A pair of insulated tongs hangs upright in front of a column of stored fuses, gripped by two spring clips. This part carries one clip out from the steel bar behind the fuses.

Requirements, measured from the bar's front face and the clip's centre height:

- The clip's back, 16 wide over its rounded edges and 20 tall, sits 95 out. It has two 3.3 holes, 5 above and 5 below centre. Clip and support are coated before they are joined, and the joint must be reachable from behind.
- The bar is 30 wide and 4 thick, with two round 6 holes, 18.5 above and 18.5 below centre, open at the back.
- A wall screw sits 42 from centre; keep within 25 of centre so that a screwdriver can reach it.
- Load: 26 N downward at 124 out, or 70 N pulled straight forward.
- Dry room, occasional condensation.
- Yearly need: 2,000.

The weight hangs 124 from the bar, so the joint must resist a moment of 3.2 N m. A U with one leg above the other turns that into 26 x 124 / 37 = 87 N of push and pull. Bending is worse, as each leg also carries half the weight across its length of 95. If its tenon took all of that, the stress would be 13 x 95 / 7.2 mm³ = 170 MPa, still under the steel's 235.

I use S235 strip, 20 x 3. Each leg ends in a tenon 4.8 x 3, which measures 5.7 across its corners and drops into the 6 hole. Its shoulders seat on the bar and square the leg. The tenon is 3 long, so a plug weld can fill the last 1 of the hole from behind.

The U is 40 tall with inside bends of R3, which leaves 28 of flat web for the 20 tall clip. Two 3.3 holes take 3 mm rivets, and the open sides let a backing tool reach them.

The blank is laser cut with its tenons and struck in a U die. With 34 between legs 95 long, a brake punch has no room.

The part in OpenSCAD (millimetres):

```openscad
// Stand-off, drawn web down: the clip's back sits at z = 0, the bar's front face is at z = STAND_L,
// and x runs along the upright bar, with 0 at the clip's centre height.

$fn = 96;
eps = 0.01;

STAND_L = 95;
STAND_H = 40;
STAND_W = 20;
STAND_T = 3;
STAND_R = 3;
LEG_PITCH = STAND_H - STAND_T;
TENON_W = 4.8;
TENON_L = 3;  // it ends inside the bar, where a plug weld from the back fills the hole flush
RIVET_HOLE_D = 3.3;
RIVET_PITCH = 10;

// A U-shaped area, open upward, with corners of radius r about the bend centres.
module bend_outline(r, top) {
    x = STAND_H / 2 - STAND_T - STAND_R;
    z = STAND_T + STAND_R;
    hull() {
        for (side = [-1, 1])
            translate([side * x, z]) circle(r);
        translate([-x - r, z]) square([2 * (x + r), top - z]);
    }
}

// The side view of the bent strip.
module strip_section() {
    difference() {
        bend_outline(STAND_R + STAND_T, STAND_L);
        bend_outline(STAND_R, STAND_L + 1);
    }
}

module stand() {
    difference() {
        union() {
            rotate([90, 0, 0])
                linear_extrude(STAND_W, center = true)
                    strip_section();
            for (side = [-1, 1])
                translate([side * LEG_PITCH / 2 - STAND_T / 2, -TENON_W / 2, STAND_L - eps])
                    cube([STAND_T, TENON_W, TENON_L + eps]);
        }
        for (side = [-1, 1])
            translate([side * RIVET_PITCH / 2, 0, -eps])
                cylinder(d = RIVET_HOLE_D, h = STAND_T + 2 * eps);
    }
}

stand();
```
